Joins a pipette's ejector arm to its push rod, and lets users take the arm off by hand.

- Datum: the rod's lower end, z upward; the piston's axis lies toward −X.
- Rod: 3 mm with a 0.3 mm end chamfer; a neck of 2.45 mm from z 4.5 to 5.9.
- Arm: its stem is a U of 0.6 mm steel, 3.6 mm wide and 3.2 mm deep, open toward −X. It ends at z −1.2. Both edges have a notch, 2 mm long and 0.8 mm deep, centred at z −4.7. The joint is permanent.
- Rod pushes down with 30 N and lifts with up to 7 N.
- A handle rib on the −Y side ends level with the datum. Above a lead-in 1.3 mm high, its face stands 2.64 mm from the rod's axis, at x −2.28 to −0.92. It must block removal, except when the rod is held 6 mm down. Removal toward +Y must be impossible.
- With the rod up, the handle's underside is at z −4.7 and the top of the connecting nut at z −7. The nut is 21 mm across, on the piston's axis, 16.5 mm from the rod's.
- Autoclaved at 121 °C with the arm.
- 50,000 a year.

Steam at 121 °C and a snap fit point to PVDF, which keeps its shape there and still flexes. It is moulded over the last 7 mm of the stem. The plastic fills the U and both notches, so the arm can't pull out.

A 1.2 mm web separates stem and rod. The rod's end flat is 2.4 mm across, so 30 N gives 6.6 MPa on it.

Above the web is a fork. Its lips stand 1.85 mm apart and snap sideways over the 2.45 mm neck into a round seat. The pocket for the rod's end is open toward +Y and has a low wall, 1.5 mm high, on the other side. The head can therefore leave the rod only toward −Y, where the rib stands. Left round, the head would overlap the rib's face by 0.01 to 0.02 mm. That side therefore has a flat from the datum up, drafted from y −2.4 at the datum to −2.35 at the top. It gives a gap of about 0.25 mm and leaves the low wall 0.85 mm thick.

The head's top is 5.75 mm above the datum. Pushed down 6 mm, it passes under the rib. A flange 2.5 mm thick closes the lower end.

CAD program (CadQuery, mm):

```python
"""Ejector head. Moulded over the arm's notched stem."""

from math import radians, tan
import cadquery as cq

DRAFT = 0.55
LEAN = tan(radians(DRAFT))
BASE = (True, True, False)
ROD_D = 3
LATCH_PLAY = 0.25
ARM_T = 0.6
STEM_W = 3.6
STEM_DEPTH = 3.2
STEM_L = 11
SOCKET_L = 7
CLIP_WEB, CLIP_BACK, KNOB_L, CLIP_NECK, CLIP_NECK_L, NOTCH, NOTCH_L = 1.2, 1.5, 4.5, 2.45, 1.4, 0.8, 2
CLIP_H = SOCKET_L + CLIP_WEB + KNOB_L + CLIP_NECK_L - 0.15
CLIP_REACH = 5.7
RIB_FLAT = 2.35  # from the rod's axis, at the head's top


def drafted(d, z0, z1):
    """A round core or boss of diameter d at z0 that narrows toward z1."""
    end_r = d / 2 - LEAN * abs(z1 - z0)
    return (
        cq.Workplane("XZ")
        .polyline([(0, z0), (d / 2, z0), (end_r, z1), (0, z1)])
        .close()
        .revolve(360, (0, 0, 0), (0, 1, 0))
    )


def ejector_head_outside():
    """The head before the arm's stem is taken out of it; heights from the stem's end."""
    lips, top, slot = CLIP_WEB + KNOB_L + LATCH_PLAY, CLIP_H - SOCKET_L, ROD_D + 0.1
    flange = (
        cq.Workplane("XY", origin=(0, 0, -SOCKET_L))
        .polyline([(-CLIP_REACH, -3), (3.8, -4), (3.8, 4), (-CLIP_REACH, 3)])
        .close()
        .extrude(2.5)
        .edges("|Z and <X").fillet(1)
        .edges("|Z and >X").fillet(3.5)
        .faces(">Z").edges().fillet(0.6)
    )
    head = flange.union(drafted(5.8, -SOCKET_L, top))

    # a fork whose lips snap sideways round the rod's neck
    fork = cq.Workplane("XY", origin=(0, 0, CLIP_WEB + CLIP_BACK))
    head = (
        head.cut(fork.box(slot, 8, lips - CLIP_WEB - CLIP_BACK, centered=BASE))
        .cut(fork.box(CLIP_NECK - 0.6, 8, top, centered=BASE))
        .cut(fork.circle(CLIP_NECK / 2 + 0.03).extrude(top))
    )

    # a low wall behind the rod's end lets it out one way only
    exit_way = cq.Workplane("XY", origin=(0, slot / 2, CLIP_WEB)).box(slot, 2 * slot, CLIP_BACK, centered=BASE)
    side = (
        cq.Workplane("YZ")
        .polyline([(1.35, top), (5, top), (5, CLIP_WEB), (1.35 + LEAN * (top - CLIP_WEB), CLIP_WEB)])
        .close()
        .extrude(4, both=True)
    )
    # a flat that runs clear of the handle's rib
    flat = (
        cq.Workplane("YZ")
        .polyline([(-RIB_FLAT, top), (-5, top), (-5, CLIP_WEB), (-RIB_FLAT - LEAN * (top - CLIP_WEB), CLIP_WEB)])
        .close()
        .extrude(4, both=True)
    )
    return head.cut(exit_way).cut(side).cut(flat)


def arm_in_head(proud=0.1):
    """The arm's stem as it stands in the head's mould, its trimmed edges at their upper limit."""
    r = STEM_W / 2
    inner = r - ARM_T
    front = r - STEM_DEPTH - proud
    stem = (
        cq.Workplane("XY", origin=(0, 0, -STEM_L))
        .moveTo(front, -r)
        .lineTo(0, -r)
        .threePointArc((r, 0), (0, r))
        .lineTo(front, r)
        .lineTo(front, inner)
        .lineTo(0, inner)
        .threePointArc((inner, 0), (0, -inner))
        .lineTo(front, -inner)
        .close()
        .extrude(STEM_L)
    )
    # in both edges, to key the head
    notch = (
        cq.Workplane("XY", origin=(front + NOTCH - 1, 0, -SOCKET_L / 2))
        .box(2, 6, NOTCH_L - 2 * proud)
        .edges("|Y and >X").fillet(0.3)
    )
    return stem.cut(notch)


result = ejector_head_outside().cut(arm_in_head())
```
